Two of these per blower, so 200,000 a year. Each passes a thumb's push to a tact switch and keeps water off it.

Take the board's top face as zero and the switch's centre as the axis. The switch body is 6 x 6 mm and 3.5 high. Its plunger is 3.5 across, ends 5 mm up and travels 0.25. The switch has its own return dome.

A cover lies above. Its underside is 9.9 mm up, its sunken face 11.3 and its rim 11.7, with an 11.9 mm hole on the axis. The nearest side wall inside the cover is 9.3 mm from the axis. Cover and board are held in slots at their ends, where each can shift about 0.08 mm up or down.

Stacked tolerances must never hold the switch down, and the button must not rattle. It works outdoors, in rain and sun, under gloves.

A rigid cap would need a gap to be sure of releasing the switch, and would then rattle and leak. I make the button in silicone, as one compression-moulded piece that does three jobs.

The key is 11.5 mm across and ends 12.2 mm above the board, 0.5 mm proud of the rim. A 3.5 mm stub under it rests on the plunger. The key hangs on a web only 0.6 mm thick, which bends to take up errors in height. It is short, though: 1.4 mm free and 40 mm round. In silicone of 50 Shore A (2.5 MPa) bending gives 2.5 x 40 x 0.6³ / 1.4³ = 7.9 N/mm and shear 12 N/mm, together 4.7 N/mm. An error of 0.3 mm thus puts up to 1.4 N on the plunger. That would nearly trip a 1.6 N switch, so the switch must be of the 2.5 N grade. Once the plunger is 0.25 mm down, only 0.05 mm of bend is left, or 0.2 N, and the dome lifts it again.

The web joins a skirt with a 1 mm wall and 16.4 mm across, which stands on the board round the switch and carries the button.

From the top of the skirt a thin lip flares out to 18.2 mm and reaches 10.5 mm up. It stands 0.6 mm into the cover, to seal the hole and hold the skirt down. But it pushes cover and board apart by their 0.16 mm of play, so 0.44 mm of squeeze is left. A lip 0.2 mm lower would keep only 0.24 mm, and a few tenths of error can use that up. With the cover so lifted, the key stands 0.34 mm proud of the rim, still more than its 0.25 mm of travel.

Free, at 9.1 mm radius, the lip clears the side wall by 0.2 mm. Squeezed, it can lean out and touch the wall there, which does the soft lip no harm.

The part in CadQuery (millimetres):

```python
"""Button. A rubber key that floats on a thin web. Its skirt stands round the switch, and its lip seals under the panel.
Zero is the tip of the switch's plunger, 5 mm above the board's top face. PANEL_Z and KEYPAD_Z are heights in the whole blower."""

import cadquery as cq

PANEL_Z = 249.5
PANEL = (49, 28, 8.2)
PANEL_WALL = 1.8
BUTTON = 11.5
KEYPAD_Z = 244.4
PCB, TACT = 1.6, (6, 3.5, 5)  # tact switch: side, body height, whole height
SKIRT_R, LIP_SQUEEZE = 8.2, 0.6  # play of cover and board takes 0.16 of the squeeze
LIP_Z = PANEL_Z + PANEL[2] - PANEL_WALL + LIP_SQUEEZE - (KEYPAD_Z + PCB + TACT[2])

r, foot = BUTTON / 2, -TACT[2]
profile = (
    cq.Sketch()
    .polygon([
        (0, 0), (1.75, 0), (2, 2.6), (SKIRT_R - 1.1, 2.6),
        (SKIRT_R - 1, foot), (SKIRT_R, foot), (SKIRT_R + 0.1, 3.6),
        (SKIRT_R + 0.9, LIP_Z), (SKIRT_R + 0.3, LIP_Z),
        (SKIRT_R - 0.9, 3.2), (r, 3.2), (r - 0.05, 7), (0, 7.2), (0, 0),
    ])
    .vertices(cq.selectors.NearestToPointSelector((r - 0.05, 7, 0)))
    .fillet(0.5)
    .reset()
)

result = cq.Workplane("XZ").placeSketch(profile).revolve(360, (0, 0, 0), (0, 1, 0))
```
